- Elbow in the U-shaped frame round a drone's film camera; one on the left and one on the right.
- Joins two aluminium tubes, 25 mm outside and 23 mm inside, at a right angle in one plane. Datum: where their axes cross. The tubes can be cut and drilled to suit.
- Three cables of about 2 mm, with small plugs already fitted, are drawn through from one tube to the other.
- Worst load: 71 N down on the side tube, 150 mm from the datum. This bends the side tube and twists the rear tube with 11 N m.
- The frame must stay square, since the camera's axes depend on it.
- 400 needed a year.

One elbow serves both sides if its legs are equal and its top and bottom alike; the left one is simply turned by 90°. It is milled from 6061-T6 plate, 30 mm wide and 32 mm high, with legs 40 mm long.

Each leg has a 25.2 mm socket, 24 mm deep, which leaves a 0.1 mm glue line round the tube. The twist shears that bond at 11,000 / (π × 25 × 24 × 12.5) = 0.47 MPa, low for epoxy.

M3 holes, 22 and 34 mm along each leg, run through top and bottom. Short screws in them catch the tubes' cross holes, and key length and angle if the bond ever fails.

Beyond the sockets, 22 mm bores meet inside the bend, so the tubes stop against a step and the cables have a clear way. The outside is rounded by up to 18 mm, and the sockets' thinnest wall is 2.4 mm.

The part in CadQuery (millimetres):

```python
"""Yoke corner. An elbow with its legs toward -x and -y; the cables pass inside."""

import cadquery as cq

TUBE_D = 25
TUBE_SOCKET = TUBE_D + 0.2
CORNER_W, CORNER_H, CORNER_LEG, CORNER_ROUND, CORNER_BENDS = 30, 32, 40, 12, (18, 7)
CORNER_SEAT, CORNER_KEYS, CORNER_BORE, CORNER_PAST = 16, (22, 34), 22, 4  # from where the tubes' axes cross
CORNER_SCREWS = [(-k, 0) for k in CORNER_KEYS] + [(0, -k) for k in CORNER_KEYS]

half, leg = CORNER_W / 2, CORNER_LEG
corner = (
    cq.Workplane("XY")
    .polyline([(-leg, -half), (-half, -half), (-half, -leg), (half, -leg), (half, half), (-leg, half)])
    .close()
    .extrude(CORNER_H / 2, both=True)
)
for at, radius in zip((half, -half), CORNER_BENDS):
    corner = corner.edges("|Z").edges(cq.selectors.NearestToPointSelector((at, at, 0))).fillet(radius)
corner = corner.edges(">Z or <Z").edges("not (<X or <Y)").fillet(CORNER_ROUND)

for plane in ("YZ", "ZX"):
    socket = cq.Workplane(plane).workplane(offset=-leg).circle(TUBE_SOCKET / 2).extrude(leg - CORNER_SEAT)
    bore = cq.Workplane(plane).workplane(offset=-CORNER_SEAT).circle(CORNER_BORE / 2).extrude(CORNER_SEAT + CORNER_PAST)
    corner = corner.cut(socket).cut(bore)

screws = cq.Workplane("XY").pushPoints(CORNER_SCREWS).circle(3 / 2).extrude(CORNER_H, both=True)
result = corner.cut(screws)
```
